- A camera gimbal stands on this small platform, which rests on four posts over a drone's nose.
- Datum: the gimbal's pan axis; x across, y aft.
- Below: posts 11 mm high with M3 screws from above, at x ±27, y -22.5 and x ±24, y 33.5.
- Above: a flat adapter, which ends 4.6 mm short of the post screws' axes. Six M4 screws enter it from below, at x ±12, y -19 and at x ±12.2, y 2 and 19.
- About 4 kg stands on it, balanced over the pan axis. A hard touchdown gives 6 g, or some 70 N on each front post.
- Mass counts: it is an aircraft.
- Yearly need: 40.

Two screw patterns have to be joined by something flat, thin and stiff. I take 3 mm 7075 sheet, 66 mm wide and 70 long, just enough to surround the posts.

The post screws are countersunk and lie just outside the adapter, so a driver reaches them with it in place. The M4 holes are plain, 4.3 mm, as their heads hang in the 11 mm below.

A front post's 70 N acts about 15 mm from the nearest M4 screw. With 12 mm of net width beside the countersink, that makes roughly 60 MPa, far below yield. So there is metal to spare: one 12 mm wide window runs down the middle, and a 10 x 33 mm window lies outside each row of M4 screws, clear of their heads.

The sheet is drilled, countersunk and routed.

CAD program (CadQuery, mm):

```python
"""Deck. The pan axis stands at x = 0, y = -93.5; z = 0 is the underside, on the posts."""

import cadquery as cq

BOTH = (1, -1)
CLEAR = {3: 3.2, 4: 4.3}
SINK = {d: 2.24 * d for d in CLEAR}  # ISO 10642 heads


def pairs(*points):
    return [(side * x, y) for x, y in points for side in BOTH]


PLATE = 3
DECK_POSTS = pairs((27, -116), (24, -60))
PAN_Y = -93.5
ADAPTER_SCREWS, CHEEK_SCREWS = pairs((12, -19)), pairs((12.2, 2), (12.2, 19))


def slab(x0, x1, y0, y1, z0, z1, corner):
    return (
        cq.Workplane("XY", origin=((x0 + x1) / 2, (y0 + y1) / 2, z0))
        .rect(abs(x1 - x0), abs(y1 - y0))
        .extrude(z1 - z0)
        .edges("|Z")
        .fillet(corner)
    )


def mirrored(half):
    return [*half, *((-x, y) for x, y in reversed(half))]


plate = (
    cq.Workplane("XY")
    .polyline(mirrored([(33, -124), (33, -70), (29, -54)]))
    .close()
    .extrude(PLATE)
    .edges("|Z")
    .fillet(6)
)

plate = plate.cut(slab(-6, 6, -117, -66, 0, PLATE, 4))  # windows
for side in BOTH:
    plate = plate.cut(slab(side * 19, side * 29, -105, -72, 0, PLATE, 4))

plate = (
    plate.faces(">Z")
    .workplane(origin=(0, 0, PLATE))
    .pushPoints(DECK_POSTS)
    .cskHole(CLEAR[3], SINK[3], 90)
)
plate = (
    plate.faces(">Z")
    .workplane(origin=(0, 0, PLATE))
    .pushPoints([(x, y + PAN_Y) for x, y in ADAPTER_SCREWS + CHEEK_SCREWS])
    .hole(CLEAR[4])
)

result = plate
```
